Four removable arms of a small drone meet between two centre plates. This part sits in the middle and keeps them from swinging sideways when a motor hits something.

Take the craft's centre as datum, x across, y towards the tail. The arms point 39.5° either side of the x axis, left and right. Each is 5.5 mm thick and has a square root face 9 mm from the centre. Into that face runs a slot, 6.2 mm wide and 15.6 mm long, whose midline lies 2.07 mm from the arm's axis, on the side away from the x axis. Screw heads of 5.5 mm diameter hang in the slots at (±15.25, ±15.25).

Both plates have 3.05 mm holes at (0, ±8.5) for 3 mm steel pins, which must not fall out, and an 8 mm air hole at the centre. Motor torque peaks at 0.2 N m an arm; crash blows are higher. Volume: 500 a year.

A flat hub with four spurs does the job, each spur filling the inner part of one arm's slot. I route it from the same 5.5 mm phenolic sheet as the arms should use, so that the plates clamp key and arms together.

The spurs are 6.15 mm wide and the hub faces lie 8.95 mm from the centre. That leaves 0.05 mm of play at each, so an arm slides on by hand but can't swing far. Each spur ends 17.8 mm out, 0.9 mm short of the screw head.

The pin holes are reamed to 2.98 mm. The 3 mm pins press in and stay with the key, while the plates' looser holes drop over them. About 2 mm of material remains between a pin hole and the nearest hub face, and 3 mm between it and the 8 mm air hole, which continues the one in the plates.

The part in build123d (millimetres):

```python
"""Arm key. Lies between the centre plates: each arm's fork slides over a spur and stops on the hub."""

import math
from build123d import *

ARM_ANGLE = 39.5  # from the cross axis: a squashed X
ARM_T = 5.5
ARM_ROOT, FORK_W, SPUR_END, KEY_PLAY = 9, 6.2, 17.8, 0.05  # each root is a fork that straddles a spur of the arm key
DOWEL_D = 3
DOWEL_Y = 8.5
DOWEL_PRESS = 0.02
VENT_D = 8  # cooling air for the speed controller
STACK = 30.5


def outline(corners, plane=Plane.XY):
    """A closed sketch through corners (u, v, radius)."""
    with BuildSketch(plane) as sketch:
        with BuildLine():
            FilletPolyline(*[c[:2] for c in corners], radius=[c[2] for c in corners], close=True)
        make_face()
    return sketch.sketch


def flip_x(corners):
    return [(-u, v, r) for u, v, r in reversed(corners)]


def flip_y(corners):
    return [(u, -v, r) for u, v, r in reversed(corners)]


def both_sides(half):
    return half + [c for c in flip_x(half) if c[0]]


def turned(u, v, degrees):
    c, s = math.cos(math.radians(degrees)), math.sin(math.radians(degrees))
    return u * c - v * s, u * s + v * c


FORK = turned(STACK / 2, STACK / 2, -ARM_ANGLE)  # the stack screw, as its arm sees it
DOWELS = [(0, DOWEL_Y), (0, -DOWEL_Y)]

hub, half, angle = ARM_ROOT - KEY_PLAY, (FORK_W - KEY_PLAY) / 2, math.radians(ARM_ANGLE)
flank = [(hub, -half, 1.6), (SPUR_END, -half, 1)]
spur = [(*turned(u, FORK[1] + v, ARM_ANGLE), r) for u, v, r in flank + flip_y(flank)]
rear = spur + [(0, hub / math.sin(angle), 1)]
with BuildPart() as key:
    extrude(outline(both_sides(flip_y(rear) + [(hub / math.cos(angle), 0, 1)] + rear)), ARM_T)
    Hole(VENT_D / 2)
    with Locations(*DOWELS):
        Hole((DOWEL_D - DOWEL_PRESS) / 2)

result = key.part
```
